The robot hauls itself up stairs by winding 15 m of 1 mm cord onto this drum. All positions are along the shaft from the face of the drive pulley.

The shaft is 8 mm thick and free up to 56 mm, with a 3 mm cross hole at 33 mm. A bracket begins at 57 mm. The cord arrives between 12 and 22 mm. Its inner end is an eye round the shaft, on the side away from the pulley, and needs a way there. There is 30 mm of free radius.

The shaft turns with 2.0 N m steadily and 4.8 N m when the clutch slips. The cord must be pulled with at least 90 N however it lies, and never with more than 600 N. Dry indoor use, 20 a year.

The two pull limits set the diameters. On a 15 mm core the cord's middle is at 8 mm radius, so 4.8 N m gives 600 N and no more. The pulley-side flange is 40 mm. Even cord heaped to its rim is pulled with 2.0 / 0.0195 = 103 N. A heap in the middle may rise higher, and beyond 22 mm radius the pull drops under 90 N, so winding must be tested.

Between that flange and the ring are 28 mm, or 28 turns a layer. Fifteen metres fill about eight layers, to 31 mm diameter.

I turn the drum from acetal. Beside the 54 mm far flange a ring, 25 mm in diameter and 6 mm wide, surrounds the cross pin. The pin bears on 8 mm of acetal at each end: 4800 / 16 = 300 N on 24 mm², or 13 MPa on average. In the bare core it would be about 40 MPa.

A 2 mm hole through ring and flange, 9 mm from the axis, leads the cord's tail to its eye.

CAD program (FreeCAD, mm):

```python
"""Drum. z runs along the shaft, with the drive pulley's face at z = -12; y is upright."""

import math

import FreeCAD as App
import Part
from FreeCAD import Vector

EDGE = 0.4
DRUM_FROM, DRUM_TO, CORE_D, FLANGE_D, NEAR_FLANGE_D, FLANGE_T, RING_D, RING_L = -12, 26, 15, 54, 40, 2, 25, 6
DRUM_SHAFT_D = 8
CROSS_PIN_D = 3
TAIL_HOLE_D, TAIL_HOLE_R = 2, 9  # for the cord's tail, through ring and flange
CROSS_PIN_Y = DRUM_TO - FLANGE_T - RING_L / 2


def broken(points):
    """A turned outline of (radius, z) corners; a third number chamfers that corner."""
    out = []
    for k, (r, z, *chamfer_size) in enumerate(points):
        if not chamfer_size:
            out.append((r, z))
            continue
        for other in (points[k - 1], points[(k + 1) % len(points)]):
            share = chamfer_size[0] / math.dist((r, z), other[:2])
            out.append((r + (other[0] - r) * share, z + (other[1] - z) * share))
    return out


def half_section(points):
    corners = [Vector(r, 0, z) for r, z in broken(points)]
    return Part.Face(Part.makePolygon(corners + corners[:1]))


def drum_outline():
    near, far = DRUM_FROM + FLANGE_T, DRUM_TO - FLANGE_T
    return [(NEAR_FLANGE_D / 2, DRUM_FROM, EDGE), (NEAR_FLANGE_D / 2, near, EDGE), (CORE_D / 2, near), (CORE_D / 2, far - RING_L), (RING_D / 2, far - RING_L, EDGE),
            (RING_D / 2, far), (FLANGE_D / 2, far, EDGE), (FLANGE_D / 2, DRUM_TO, EDGE), (DRUM_SHAFT_D / 2, DRUM_TO, EDGE), (DRUM_SHAFT_D / 2, DRUM_FROM, EDGE)]


drum = half_section(drum_outline()).revolve(Vector(0, 0, 0), Vector(0, 0, 1), 360)
cross_hole = Part.makeCylinder(CROSS_PIN_D / 2, FLANGE_D, Vector(0, -FLANGE_D / 2, CROSS_PIN_Y), Vector(0, 1, 0))
tail_hole = Part.makeCylinder(TAIL_HOLE_D / 2, FLANGE_T + RING_L, Vector(-TAIL_HOLE_R, 0, DRUM_TO), Vector(0, 0, -1))
drum = drum.cut(cross_hole).cut(tail_hole)

result = drum
Part.show(result)
```
